A switch box hangs on the upright lips of a busway housing, and at four places this saddle grips the lip so that the box can neither drop nor be pulled off. It sits over a hanger 30 mm wide and 3 mm thick, on an M6 stud that stands 20 mm behind the box and 22 mm out of the hanger's outer face. The lip is 3 mm thick and 10 mm high, with its front face 7.5 mm behind the box and its edge 3.75 mm below that outer face. One installer holds the box, so with the nuts slack the upper saddles must climb over the lip and catch behind it unaided; afterwards one saddle may be pulled with 300 N away from the busway. It is used indoors, and 8,000 are needed a year.

Hooking on unaided decides the side view. Each of the two legs ends in a slope between 20 and 32 mm behind the box. The lip meets that slope first and lifts the slack saddle, which then drops so that the lip stands in a notch.

The legs reach 11 mm below the hanger's outer face, 7.25 mm past the lip's edge. Lifting the saddle 8.5 mm frees it wherever the box hangs in its play, and the nut still stays on the stud. The notch is 3.4 mm wide for the 3 mm lip, with its mouth opened by 1.5 mm towards the box.

The notch's root meets the lip 0.3 mm before the saddle seats on the hanger. A tight nut therefore presses the lip by that small spring, and further torque loads only the stud.

I fold it from 2 mm S235, laser-cut and zinc plated. The two legs share the 300 N. They stand 2.4 mm off the hanger's sides, so the 2 mm inside bends do not ride on its edges.

The model, in CadQuery:

```python
"""Clamp. A captive saddle over the hanger. Slack, it rides up the lip and drops behind it as a hook; its nut then draws it onto the lip."""

import cadquery as cq

PLATE = 3
PLAY = 0.4
HANGER_W = 30
HANGER_L = 32
HANGER_PLAY = 1.5
CLAMP_Y = 20
RAIL_Y, RAIL_T, CLAMP_T, CLAMP_GRIP = 9, 3, 2, 0.3  # the lips are 10 high; a seated saddle is sprung CLAMP_GRIP onto its lip


def arch(width, height):
    """A block standing on depth, as long as the saddle."""
    return cq.Workplane("XY", origin=(0, 1, depth)).box(width, HANGER_L - 1, height, centered=(True, False, False))


side, depth, root, half = HANGER_W / 2 + 1.5 * CLAMP_T + PLAY, -11, -PLATE - HANGER_PLAY / 2 - CLAMP_GRIP, RAIL_T / 2 + 0.2

outer = arch(2 * side + CLAMP_T, CLAMP_T - depth).edges("|Y and >Z").fillet(2 * CLAMP_T)
inner = arch(2 * side - CLAMP_T, -depth).edges("|Y and >Z").fillet(CLAMP_T)

notches = (
    cq.Workplane("YZ")
    .polyline([(RAIL_Y - half - 1.5, depth), (RAIL_Y + half, depth), (RAIL_Y + half, root), (RAIL_Y - half, root)])
    .close()
    .polyline([(CLAMP_Y, depth), (HANGER_L, depth), (HANGER_L, 0.5 - PLATE)])
    .close()
    .extrude(HANGER_W, both=True)
)

result = (
    outer.cut(inner)
    .cut(notches)
    .faces(">Z")
    .workplane(origin=(0, CLAMP_Y, 0))
    .hole(2 * 3.5)
)
```
